This bar lies on the head trim of a doorway, against the wall, and carries a pull-up frame. Take zero midway between the two bolts, on the wall face.

- Two upright 25 mm tubes stand 192.5 mm to each side, their near sides 30 mm behind the face. The bar must keep them upright.
- One M8 × 60 bolt at each, head 14 × 4.4 on the wall side, below the surface. Behind the tube come a 0.8 mm washer and a nut that needs 9 to 11.5 mm of thread.
- The trim's top edge is 20 mm below the bolts and 20 to 25 mm deep. A 1 mm strip, 20 wide, lies on it in the middle and turns up behind the bar, 26 mm from the wall and 16 mm high.
- The frame leans 6° to 16°, top toward the wall.
- Keep within 22 mm above the bolts, and pass a 610 mm door.

Each tube brings 540 N down and 760 N toward the wall. 100,000 a year.

Paint on one side and two round tubes on the other call for a moulding: PP-GF30, 450 × 40 mm and 20 mm thick between the saddles, open at the back so that it pulls straight from the tool.

The face is raked 8°, so it lies flat when the frame leans 8°. At 16° only its upper edge touches the wall, and the lower edge stands 5 mm off, still on the trim. Its edges are rounded by 2 mm. The face wall is 3.2 mm and the side walls 2.5, with 1.2 mm ribs behind.

At each bolt a 14 mm boss runs from the head to the tube, so the bolt clamps solid plastic. Two cheeks reach 5 mm past the tube's near side and keep it upright. The head sits 5.5 mm deep, so the bolt enters its nut by 60 − 49.5 − 0.8 = 9.7 mm.

A notch below, 100 × 3 mm, clears the strip, so the bar rests on the trim itself. The face has a 1 mm recess for a label. The saddles' strength is to be tested.

The part in CadQuery (millimetres):

```python
"""Cross bar. The bolts lie along z, and y is up; the raked face meets the wall, and the ribbed back is open toward +z."""

from math import cos, radians, sin, tan
import cadquery as cq

TUBE_D = 25
HOLE = 8.5  # clearance for M8
ARM_X = 385 / 2
CROSS_L, CROSS_H, CROSS_T, CROSS_R = 450, 40, 20, 6
CROSS_EDGE = 2
RAKE = 8  # the face lies flat on a usual wall as the frame leans, which keeps its lower edge on the trim
NOTCH_L, NOTCH_DEEP, NOTCH_RAMP = 100, 3, 6
LABEL_L, LABEL_H, LABEL_DEEP = 325, 22, 1
SINK_D, SINK_DEEP = 15, 5.5  # widened to sink the M8 heads under the face that meets the wall
CROSS_WALL, CROSS_FACE = 2.5, 3.2
RIB, RIB_H, RIB_PITCH, RIBS = 1.2, 14, 40, 8
BOSS_D, SADDLE_WEB = 14, 2.4  # the boss lies under the whole head of the bolt
SADDLE_Z = 30  # from the face to the near side of the leg, the upright tube
CHEEK_L, CHEEK_T, CHEEK_Y, CHEEK_H = 26, 3, 18, 35  # the cheeks rise from the top and bottom walls
DRAFT, RIB_DRAFT = 1, 0.5
TUBE_R = TUBE_D / 2
RAKED = cq.Plane((0, 0, 0), (1, 0, 0), (0, -sin(radians(RAKE)), cos(radians(RAKE))))  # the cross bar's face


def rib(length, width, top):
    """A drafted rib of the cross bar."""
    return cq.Workplane("XY").rect(length, width).extrude(top, taper=RIB_DRAFT)


def above(height):
    """The space on the back's side of the raked face, from a height over it."""
    return (
        cq.Workplane(RAKED)
        .workplane(offset=height)
        .box(2 * CROSS_L, 3 * CROSS_H, 3 * CROSS_H, centered=(True, True, False))
    )


def drafted(profile):
    """A profile drawn from the back down past the raked face, narrowing by the draft."""
    depth = CROSS_T + 2 * slope
    end = profile.offset2D(-depth * tan(radians(DRAFT)))[0].moved(cq.Location((0, 0, -depth)))
    return cq.Workplane(obj=cq.Solid.makeLoft([profile, end], True)).translate((0, 0, CROSS_T + slope))


low, notch, lean = -CROSS_H / 2, NOTCH_L / 2, tan(radians(RIB_DRAFT))
bolts, slope = [(-ARM_X, 0), (ARM_X, 0)], CROSS_H / 2 * tan(radians(RAKE)) + 1
corners = cq.Wire.makePolygon(
    [
        (-CROSS_L / 2, low),
        (-notch, low),
        (NOTCH_RAMP - notch, low + NOTCH_DEEP),
        (notch - NOTCH_RAMP, low + NOTCH_DEEP),
        (notch, low),
        (CROSS_L / 2, low),
        (CROSS_L / 2, -low),
        (-CROSS_L / 2, -low),
    ],
    close=True,
)
outline = corners.fillet2D(CROSS_R, corners.Vertices())

room = drafted(outline.offset2D(-CROSS_WALL)[0]).intersect(above(CROSS_FACE)).cut(rib(CROSS_L, RIB, RIB_H))
for i in range(RIBS):
    room = room.cut(rib(RIB, CROSS_H, RIB_H).translate(((i - (RIBS - 1) / 2) * RIB_PITCH, 0, 0)))
room = room.faces(cq.selectors.ParallelDirSelector(RAKED.zDir)).edges().fillet(CROSS_WALL / 4)

# at each bolt: a cup for its head, then a boss and two cheeks on a web, which saddle the leg
saddle = rib(SADDLE_WEB, 2 * CHEEK_Y, CHEEK_H)
for y in (-CHEEK_Y, CHEEK_Y):
    saddle = saddle.union(rib(CHEEK_L, CHEEK_T, CHEEK_H).translate((0, y, 0)))
for d, top in ((SINK_D + 2 * CROSS_WALL, SINK_DEEP + CROSS_FACE), (BOSS_D, CHEEK_H)):
    saddle = saddle.union(cq.Workplane(obj=cq.Solid.makeCone(d / 2 + top * lean, d / 2, top)))

bar = drafted(outline).cut(above(CROSS_T)).cut(room)
for x, y in bolts:
    bar = bar.union(saddle.translate((x, y, 0)))
bar = bar.intersect(above(0))
bar = bar.faces(cq.selectors.NearestToPointSelector((0, 0, 0))).edges().fillet(CROSS_EDGE)

leg = cq.Workplane("XZ").center(0, SADDLE_Z + TUBE_R).circle(TUBE_R).extrude(CROSS_H / 2, both=True)
bore = (
    cq.Workplane("XZ")
    .polyline(
        [
            (0, SINK_DEEP - CROSS_T),
            (SINK_D / 2 + CROSS_T * lean, SINK_DEEP - CROSS_T),
            (SINK_D / 2, SINK_DEEP),
            (HOLE / 2 + (CROSS_T - SINK_DEEP) * lean, SINK_DEEP),
            (HOLE / 2, CROSS_T),  # the hole is narrowest where its two core pins meet
            (HOLE / 2 + CROSS_T * lean, 2 * CROSS_T),
            (0, 2 * CROSS_T),
        ]
    )
    .close()
    .revolve(360, (0, 0, 0), (0, 1, 0))
)
for x, y in bolts:
    bar = bar.cut(leg.translate((x, y, 0))).cut(bore.translate((x, y, 0)))

label = cq.Workplane(RAKED).rect(LABEL_L, LABEL_H).val()
label = label.fillet2D(1, label.Vertices())
bar = bar.cut(cq.Workplane(obj=cq.Solid.extrudeLinear(label, [], cq.Vector(0, 0, LABEL_DEEP))))

result = bar
```
